This is the top skin of a pool robot's lid. The pump's jet leaves through it, and it keeps the filter basket from floating up.

Measure from the pump's axis, at the top of the pump guard: x forward, z up, mm.
- Polycarbonate frame to weld to: x -210 to 60, y ±130, with an opening x -178 to 40, y ±112. Its top is an arc of radius 1069, highest at x 70, z 5.
- A foam ring on the guard, 66.6 bore, 75 outside, 4 thick when free, must stop the jet leaking back.
- Jet: 11.5 m³/h, upward, from a 66 bore. The guard below already stops fingers.
- The basket's handle reaches z -2.5 at x -110.
- A latch 28 wide rocks at the front middle, reaching back to x 48.
- Air trapped under the lid must escape.
- Opened by hand, in sun and chlorine. 20,000 a year.

Welding to a polycarbonate frame settles the material, and the double curve calls for injection moulding. The grade must be UV-stabilised, since plain polycarbonate yellows and turns brittle in the sun. A flat foot, 2.3 mm wide or more, would melt in patches. So a ridge 0.5 mm high and 0.5 mm wide runs all along its middle and melts to make the weld. The model shows it as moulded, reaching 0.5 mm into the frame. The skin is 2.3 mm thick and rises roughly 10 to 12 mm above the frame, so it is stiff as a shallow dome. Over the basket's handle its underside leaves about 1 mm, which holds the basket down without jamming the lid.

A collar hangs round the outlet. Its foot stops 2.8 mm above the guard, so the 4 mm foam is squeezed by 30%.

The outlet is two rings of slots, 10.5 mm wide, between six spokes of 2.7 mm. Their 2,460 mm² let 3.2 litres a second out at 1.3 m/s.

Two 3.5 mm holes at x 48, y ±36 pierce the highest place and let the air go, so the robot sinks. A bay in the front edge clears the latch by 6 mm a side. Low ribs and two raised pads give wet fingers a hold. Solid pads would be 4.4 mm thick in a 2.3 mm skin, and would sink as they cool. So they are cored 2.1 mm deep from below, which leaves 2.3 mm. The two cores can hold under 1 ml of air, too little to keep the robot from sinking.

The model, in CadQuery:

```python
"""Lid window. The origin is on the floor under the robot's drive axle; the brief's datum, on the pump's axis at the top of the guard, lies at x -128, z 208."""

import math
import cadquery as cq

SIDES = (-1, 1)  # right (near) and left
WALL = 2.7
FAR = 260  # beyond every piece, for cutters
PUMP_X = -128
DECK_R, DECK_APEX = 1060, (-58, 204)  # the arc that the lid lies on
HATCH = (-306, -88, 112, 14)  # opening under the lid: x from, x to, half width, corner
FRAME_H = 9
WINDOW_WALL, WINDOW_HALF = 2.3, 121
WINDOW = [(-316, 3, 104), (-312, 6, 113), (-304, 10, 119), (-290, 12, WINDOW_HALF), (-260, 12, WINDOW_HALF), (-225, 10.5, WINDOW_HALF), (-170, 9.5, WINDOW_HALF), (-120, 10, WINDOW_HALF), (-86, 11.5, WINDOW_HALF), (-73, 12, 117)]  # x, height, half width
FOOT = [(-86.4, 21.4, 5.4), (-74.2, 21.4), (-74.2, 115.8), (-80, 118), (-86, 119.3), (-290, 119.3), (-297, 118.9), (-304, 117.4), (-308, 115.2), (-311, 112), (-313, 107.3), (-314.8, 102)]  # the middle of the foot's left half, from the latch's bay to the rear: x, y, corner
RIDGE = 0.5  # height and width
LATCH_W = 28
AIR_HOLES = [(-80, s * 36) for s in SIDES]  # at the window's highest place, so that the robot sinks
DUCT_R = 33
GUARD_TOP = 208
JET_SEAL = (66.6, 75, 4)  # foam between the guard and the lid: bore, outside, free thickness


def slope(angle):
    return math.tan(math.radians(angle))


def curve(table, x, column=1):
    """A smooth value at x from a table of rows, which never overshoots them."""
    xs, ys = [row[0] for row in table], [row[column] for row in table]
    rates = [(b - a) / (q - p) for a, b, p, q in zip(ys, ys[1:], xs, xs[1:])]
    slopes = [rates[0], *(2 * a * b / (a + b) if a * b > 0 else 0 for a, b in zip(rates, rates[1:])), rates[-1]]
    k = min(max(sum(a <= x for a in xs) - 1, 0), len(rates) - 1)
    h = xs[k + 1] - xs[k]
    t = min(max((x - xs[k]) / h, 0), 1)
    return (1 + 2 * t) * (1 - t) ** 2 * ys[k] + t * (1 - t) ** 2 * h * slopes[k] + t * t * (3 - 2 * t) * ys[k + 1] + t * t * (t - 1) * h * slopes[k + 1]


def outline(corners, inset=0.0, z=0.0):
    """A closed wire at the height z through corners (x, y) or (x, y, radius), moved inward by inset."""
    points = [cq.Vector(c[0], c[1], z) for c in corners]
    sense = math.copysign(1, sum(a.cross(b).z for a, b in zip(points, points[1:] + points[:1])))
    ends = []
    for k, corner in enumerate(corners):
        come, go = (points[k] - points[k - 1]).normalized(), (points[(k + 1) % len(points)] - points[k]).normalized()
        turn = math.atan2(come.cross(go).z, come.dot(go))
        left = cq.Vector(0, 0, 1).cross(come + go).normalized()
        tip = points[k] + left * (sense * inset / math.cos(turn / 2))
        radius = max(corner[2] - inset * sense * math.copysign(1, turn), 0.3) if len(corner) > 2 else 0
        run = radius * math.tan(abs(turn) / 2)
        ends.append((tip - come * run, tip + left * math.copysign(radius / math.cos(turn / 2) - radius, turn), tip + go * run, radius))
    edges = []
    for k, (start, middle, end, radius) in enumerate(ends):
        edges.append(cq.Edge.makeLine(ends[k - 1][2], start))
        if radius:
            edges.append(cq.Edge.makeThreePointArc(start, middle, end))
    return cq.Wire.assembleEdges(edges)


def prism(corners, start, end, draft, inset=0.0, place=cq.Location()):
    """The outline at the height start, drawn to the height end and narrowing by draft."""
    wires = [outline(corners, inset, start), outline(corners, inset + abs(end - start) * slope(draft), end)]
    return cq.Workplane(obj=cq.Solid.makeLoft(wires, True).moved(place))


def plan(x0, x1, half, radius):
    """A rectangle that is symmetric about the middle plane."""
    return [(x, y, radius) for x, y in ((x0, -half), (x1, -half), (x1, half), (x0, half))]


def peg(at, d, start, end, draft):
    """A round boss or hole: diameter d at the height start, narrowing by draft toward the height end."""
    length = end - start
    return cq.Workplane(obj=cq.Solid.makeCone(d / 2, d / 2 - length * slope(draft), length, cq.Vector(*at, start), cq.Vector(0, 0, 1)))


def arc_z(x, above=0.0):
    return DECK_APEX[1] - DECK_R + math.sqrt((DECK_R + above) ** 2 - (x - DECK_APEX[0]) ** 2)


def under_arc(above):
    """All that lies lower than so far above the deck's arc."""
    a, b, c = [(x, arc_z(x, above)) for x in (-440, DECK_APEX[0], 20)]
    return (
        cq.Workplane("XZ", origin=(0, FAR, 0))
        .moveTo(*a)
        .threePointArc(b, c)
        .lineTo(c[0], 60)
        .lineTo(a[0], 60)
        .close()
        .extrude(2 * FAR)
    )


def smooth(poles, steps=8):
    """An edge that runs from the first pole to the last and touches the lines between them midway."""
    joints = [poles[0], *((p + q) * 0.5 for p, q in zip(poles[1:-2], poles[2:-1])), poles[-1]]
    points = [
        a * (1 - t) ** 2 + p * (2 * t * (1 - t)) + b * t**2
        for a, p, b in zip(joints, poles[1:], joints[1:])
        for t in [i / steps for i in range(steps)]
    ]
    points.append(poles[-1])
    tangents = [(poles[1] - poles[0]) * 2, (poles[-1] - poles[-2]) * 2]
    return cq.Edge.makeSpline(points, tangents=tangents, parameters=[i / steps for i in range(len(points))], scale=False)


def hump(corners, blends):
    """A symmetric section across the body from the corners of its left half, foot first; blends: how far each corner is rounded, back and on."""
    mirrored = lambda p: cq.Vector(p.x, -p.y, p.z)
    toward = lambda p, q, size: p + (q - p) * (0.4 * math.tanh(5 * size / (q - p).Length))
    poles = [corners[0]]
    for before, corner, after, (back, on) in zip(corners, corners[1:], [*corners[2:], mirrored(corners[-1])], blends):
        poles += [toward(corner, before, back), corner, toward(corner, after, on)]
    flank = smooth(poles)
    return cq.Wire.assembleEdges([
        flank,
        cq.Edge.makeLine(poles[-1], mirrored(poles[-1])),
        flank.mirror("XZ"),
        cq.Edge.makeLine(mirrored(poles[0]), poles[0]),
    ])


def window_body(wall=0.0):
    def section(x):
        steep = math.hypot(1, curve(WINDOW, x + 0.5) - curve(WINDOW, x - 0.5) + 0.1)
        foot, high, half = arc_z(x, FRAME_H) - wall * steep, curve(WINDOW, x), curve(WINDOW, x, 2) - 1.1 * wall
        ridge = curve([(-316, 0.3), (-240, 0.3), (-200, 2), (-73, 3)], x)
        corners = [(half + 0.6, foot - 5), (half - 1, foot + 0.55 * (high - ridge)), (half - 26, foot + 0.9 * (high - ridge)), (62, foot + high - ridge), (54, foot + high)]
        return hump([cq.Vector(x - slope(5) * (z - foot) * max(0, (x + 100) / 27), y, z) for y, z in corners], [(3, 8), (10, 10), (3, 3), (3, 3)])

    first, last = WINDOW[0][0] + wall, WINDOW[-1][0] - wall
    return cq.Workplane(obj=cq.Solid.makeLoft([section(x) for x in (first, -311, -308, -304, -298, -290, *range(-280, -90, 15), -90, -82, last)]))


def latch_bay(inset=0.0):
    return prism(plan(-85, -40, LATCH_W / 2 + 6, 4), 205, 235, -2, inset)


def window_collar():
    """Squeezes the jet's seal."""
    foot = GUARD_TOP + 0.7 * JET_SEAL[2]
    return (
        cq.Workplane("XZ", origin=(PUMP_X, 0, 0))
        .polyline([(DUCT_R + 1.1, foot), (DUCT_R + 3.4, foot), (DUCT_R + 3.6, 226), (DUCT_R + 0.9, 226)])
        .close()
        .revolve(360, (0, 0, 0), (0, 1, 0))
    )


def window_room():
    """Under the window, round the latch's bay and the collar."""
    root = WINDOW_WALL / 2
    room = window_body(WINDOW_WALL).cut(under_arc(FRAME_H - 2)).cut(latch_bay(-WINDOW_WALL))
    room = room.edges().filter(lambda e: e.positionAt(0.5).x > HATCH[1] - 2 and e.positionAt(0.5).z > 217.5).fillet(root)  # the top of the front wall and of the bay
    around_collar = cq.selectors.BoxSelector((PUMP_X - 38, -38, 212), (PUMP_X + 38, 38, 226), boundingbox=True)
    return room.cut(window_collar()).edges(around_collar).sort(lambda e: e.Length())[-1].fillet(root)


def weld_ridge():
    """Runs along the foot and melts to weld it to the frame; drawn as moulded."""
    line = lambda inset: outline([*FOOT, *((x, -y, *rest) for x, y, *rest in reversed(FOOT))], inset, 170)
    ridge = cq.Solid.extrudeLinear(line(-RIDGE / 2), [line(RIDGE / 2)], cq.Vector(0, 0, 50))
    return cq.Workplane(obj=ridge).cut(under_arc(FRAME_H - RIDGE))


top = lambda x: arc_z(x, FRAME_H) + curve(WINDOW, x)

window = window_body().cut(latch_bay())
window = window.union(peg((PUMP_X, 0), 14, top(PUMP_X) - 1.5, top(PUMP_X) + 4, 12))  # hub of the outlet grille
for x in (-231, -224, -217):  # finger ribs
    for s in SIDES:
        window = window.union(cq.Workplane(origin=(x, s * 35, top(x) - 1.2)).rect(2.6, 26).extrude(3.4, taper=8))
pad = cq.Location(cq.Plane((-170, 42, top(-170)), (1, 0, 0.1), (-0.1, 0, 1)))
thumb_pad = prism(plan(-15, 15, 7, 6.5), -1, 2.1, 25, place=pad)
window = window.union(thumb_pad).union(thumb_pad.mirror("XZ"))

window = (
    window.cut(window_room())
    .cut(under_arc(FRAME_H).cut(window_collar()).cut(weld_ridge()))
    .cut(peg((PUMP_X, 0), 9, 210, top(PUMP_X) + 1.7, 6))
)
core = prism(plan(-15, 15, 7, 6.5), -3, 2.1 - WINDOW_WALL, 25, 1.6, pad)  # cores the thumb pads to the skin's thickness
window = window.cut(core).cut(core.mirror("XZ"))

# outlet grille
grille = cq.Workplane().circle(DUCT_R).circle(22.5).extrude(25)
grille = grille.union(cq.Workplane().circle(20).circle(9.5).extrude(25))
for angle in (30, 90, 150):
    spoke = cq.Workplane().box(3 * DUCT_R, WALL, 25, centered=(True, True, False))
    grille = grille.cut(spoke.rotate((0, 0, 0), (0, 0, 1), angle))
window = window.cut(grille.translate((PUMP_X, 0, 208)))

window = window.cut(cq.Workplane(origin=(0, 0, 215)).pushPoints(AIR_HOLES).circle(3.5 / 2).extrude(15))

result = window
```
